The lid of an electrophoresis tank carries the supply cables, so lifting it must disconnect them. Datum: centre of the tank's rim plane, y to the rear, mm.

1. It rests on 17 mm rings at x ±116.5, y ±69.5, tops at z 7.
2. Contact pins rise to z 28.8 through the rear rings. Cable grips, with M12 x 1 noses 5 long and 18 mm flanges, seat above them at z 14.5.
3. The pins part after 6.3 of lift; the rim must still be covered then.
4. If the front rises first, the lid must push itself off the pins. The pin holders' rear top edges are at y 82, z 4, rounded to R1.
5. Thumbs press on oval posts, 17.5 x 25.5, at x ±116.5, y 0, tops at z 12.5, while fingers lift the ends.
6. The tank's top is 257 x 164.
7. A 2 mm pane is bonded in: 157 wide, 160 long at the waist, ends curved inward at R120, corners R9.
8. Lifting force is 10.5 N. 3,000 a year.

Repeated pulling and tapped threads call for a tough plastic, so the lid is moulded in polycarbonate, with a 3.5 mm top and a 3 mm skirt. It measures 265 x 175 mm outside.

The skirt's edge hangs at z -12.5. After 6.3 mm of lift it is still 6.2 mm below the rim.

Two bosses, 4 mm high, bring the grip seats to z 14.5. With the top they give 7.5 mm of tapped depth for the 5 mm noses.

The post holes are 18.5 x 26.5 mm at the top and flare by 12° towards the inside, so they find the posts and clear them when the lid tilts. The posts stand 2 mm proud for the thumbs.

Four ribs inside the rear skirt slope at 30° from vertical. When the front rises first, they ride up the holders' rear edges and lift the rear.

The pane drops into a rebate 2 mm deep with 0.4 mm of play all round, and lies flush on a land 1.5 mm thick.

The model, in CadQuery:

```python
"""Lid. Origin in the plane of the skirt's edge."""

from math import radians, sqrt, tan
import cadquery as cq

DRAFT = 1
WALL = 3
ROOT_R = 0.8
POST_X, PLUG_Y = 116.5, 69.5
POST_W = 17.5
POST_L = 25.5
LID_L, LID_W, LID_H, LID_TOP = 265, 175, 23, 3.5
LID_R, LID_EDGE_R = 8, 4
POST_PLAY, POST_FLARE = 0.5, 12
RAMP_Y, RAMP_H, RAMP_ANGLE, RAMP_T, RAMP_PITCH = 80, 8, 30, 1.8, 10
BOSS_D, BOSS_H = 17, 4
WINDOW_W, WINDOW_WAIST, WINDOW_ARC_R, WINDOW_R = 147, 150, 125, 4
PANE_T, PANE_LAP, PANE_PLAY = 2, 5, 0.4
GRIP_THREAD = 12


def oval(width, length, z0, z1, draft=DRAFT):
    """An oval plug that narrows from z0 to z1."""
    lean = (z1 - z0) * tan(radians(draft))
    return (
        cq.Workplane("XY", origin=(0, 0, z0))
        .ellipse(length / 2, width / 2, rotation_angle=90)
        .workplane(offset=z1 - z0)
        .ellipse(length / 2 - lean, width / 2 - lean, rotation_angle=90)
        .loft(combine=True)
    )


def rounded_rect(length, width, radius):
    return cq.Sketch().rect(length, width).vertices().fillet(radius)


def window(grow):
    """The lid's opening, with ends that curve inward, grown all round."""
    waist = WINDOW_WAIST / 2 + grow
    y = WINDOW_W / 2 + grow
    x = WINDOW_WAIST / 2 + WINDOW_ARC_R - sqrt((WINDOW_ARC_R - grow) ** 2 - y**2)
    return (
        cq.Sketch()
        .segment((-x, y), (x, y))
        .arc((x, y), (waist, 0), (x, -y))
        .segment((x, -y), (-x, -y))
        .arc((-x, -y), (-waist, 0), (-x, y))
        .assemble()
        .vertices()
        .fillet(WINDOW_R + grow)
    )


hole = GRIP_THREAD
ceiling = LID_H - LID_TOP

lid = (
    cq.Workplane("XY")
    .placeSketch(rounded_rect(LID_L, LID_W, LID_R))
    .extrude(LID_H, taper=DRAFT)
    .faces(">Z")
    .edges()
    .fillet(LID_EDGE_R)
)
room = (
    cq.Workplane("XY")
    .placeSketch(rounded_rect(LID_L - 2 * WALL, LID_W - 2 * WALL, LID_R - WALL))
    .extrude(ceiling, taper=DRAFT)
    .faces(">Z")
    .edges()
    .fillet(WALL / 2)
)
lid = lid.cut(room)

top = cq.Workplane("XY", origin=(0, 0, LID_H))
lid = lid.cut(top.placeSketch(window(PANE_LAP + PANE_PLAY)).extrude(-PANE_T, combine=False))
lid = lid.cut(top.placeSketch(window(0)).extrude(-LID_TOP, combine=False))

# The post holes flare downward, to find the posts and to clear them when the lid tilts
play = POST_PLAY + LID_TOP * tan(radians(POST_FLARE))
post_hole = oval(POST_W + 2 * play, POST_L + 2 * play, ceiling, LID_H, POST_FLARE)
for x in (POST_X, -POST_X):
    lid = lid.cut(post_hole.translate((x, 0, 0)))

# Sloping ribs behind the bosses ride up the pin holders' edges, and prise the lid off the pins if the front rises first
foot = RAMP_Y + RAMP_H * tan(radians(RAMP_ANGLE))
rib = (
    cq.Workplane("YZ")
    .polyline([(RAMP_Y, ceiling), (foot, ceiling - RAMP_H), (foot, ceiling)])
    .close()
    .extrude(RAMP_T / 2, both=True)
)
for x in (POST_X, -POST_X):
    for step in (RAMP_PITCH / 2, -RAMP_PITCH / 2):
        lid = lid.union(rib.translate((x + step, 0, 0)))

bosses = [(POST_X, PLUG_Y), (-POST_X, PLUG_Y)]
lid = lid.union(top.pushPoints(bosses).circle(BOSS_D / 2).extrude(BOSS_H, taper=DRAFT, combine=False))
lid = lid.cut(cq.Workplane("XY").pushPoints(bosses).circle(hole / 2).extrude(LID_H + 2 * BOSS_H))
lid = (
    lid.edges("%CIRCLE")
    .filter(lambda e: e.IsClosed() and abs(e.Center().z - LID_H) < 0.01)
    .fillet(ROOT_R)
)

result = lid
```
